This piece is the anode, mounting and heat outlet of a stud-mount power thyristor. Heights count from the seat on the heat sink.

- Sink: M12 tapped hole, 10.1 mm core, countersunk to 13 mm; stud 17 to 19 mm long.
- Tightened to 10 N·m, greased, by a 27 mm spanner (flats 26.72 to 27 mm); must enter a 30 mm round nest.
- On top, a steel ring, bore 21.8 mm, outside 26 mm, is joined at 1000 °C. A cap of 21.8 mm bore, its mouth rounded to 1.5 mm, then seats 1.1 mm above the ring's underside. Both need centring.
- Inside the ring, an 18 mm disc, 1.4 mm thick, is soldered down, carrying a 0.4 mm chip. Liquid silicone is poured round them.
- Passes 120 W and 126 A rms (half sine waves of 80 A mean) to the sink.
- Mass at most 60 g.
- 50,000 a year.

Heat and current call for copper, but joining the ring at 1000 °C would leave pure copper soft. Greased, 10 N·m pulls about 5.6 kN, or 75 MPa in a 9.7 mm neck. I take CuCr1Zr, quenched from that heat and aged to at least 200 MPa.

It is cold extruded and headed and its thread rolled; neck, seat and pocket are turned after ageing. The 3 mm neck passes below the hole's core, so the seat closes, and its 0.5 mm root radius lies in the countersink.

The hexagon is 26.85 mm across flats and 5 mm thick, its corners rounded to 29.8 mm for the nest. The seat is a flat ring out to 26.6 mm.

A 21.6 mm collar, 2 mm high, centres the ring and still reaches 0.9 mm into the cap. That is within the rounded mouth, so the cap is centred only to about 0.22 mm a side. Its pocket, 19 mm across and 1.8 mm deep, brings the chip's top level with the collar and holds the silicone. The 0.4 mm floor radius just clears the disc.

CAD program (build123d, mm):

```python
"""Base. Z counts from the tip of the stud; the seat lies at Z = STUD_L."""

from build123d import *

STUD_D = 12
STUD_L = 18
TIP_D = 8
TIP_L = 2.4
NECK_D, NECK_L, NECK_R = 9.7, 3, 0.5  # relief under the 10.1 core of a tapped sink
HEX_AF, HEX_D, HEX_H, HEX_CHAMFER = 26.85, 29.8, 5, 0.5  # once plated, 27 -0.28 across flats and 30 at most over corners
SEAT_D = 26.6  # bears on the heat sink
COLLAR_D, COLLAR_H = 21.6, 2  # centres the weld ring and the cap
POCKET_D, POCKET_H, POCKET_R = 19, 1.8, 0.4  # its floor carries the chip stack
Z_RING = STUD_L + HEX_H
Z_COLLAR = Z_RING + COLLAR_H
Z_POCKET = Z_COLLAR - POCKET_H

with BuildPart() as base:
    with BuildSketch(Plane.XZ) as half:
        Polygon((0, 0), (TIP_D / 2, 0), (STUD_D / 2, TIP_L),
                (STUD_D / 2, STUD_L - NECK_L), (NECK_D / 2, STUD_L - NECK_L), (NECK_D / 2, STUD_L),
                (SEAT_D / 2, STUD_L), (HEX_D / 2, STUD_L + HEX_CHAMFER), (HEX_D / 2, Z_RING),
                (COLLAR_D / 2, Z_RING), (COLLAR_D / 2, Z_COLLAR), (POCKET_D / 2, Z_COLLAR),
                (POCKET_D / 2, Z_POCKET), (0, Z_POCKET), align=None)
        fillet(half.vertices().sort_by_distance((POCKET_D / 2, Z_POCKET))[0], POCKET_R)
        fillet(half.vertices().sort_by_distance((NECK_D / 2, STUD_L))[0], NECK_R)
    revolve(axis=Axis.Z)
    with BuildSketch():
        RegularPolygon(HEX_AF / 2, 6, major_radius=False)
    extrude(amount=Z_COLLAR, mode=Mode.INTERSECT)

result = base.part
```
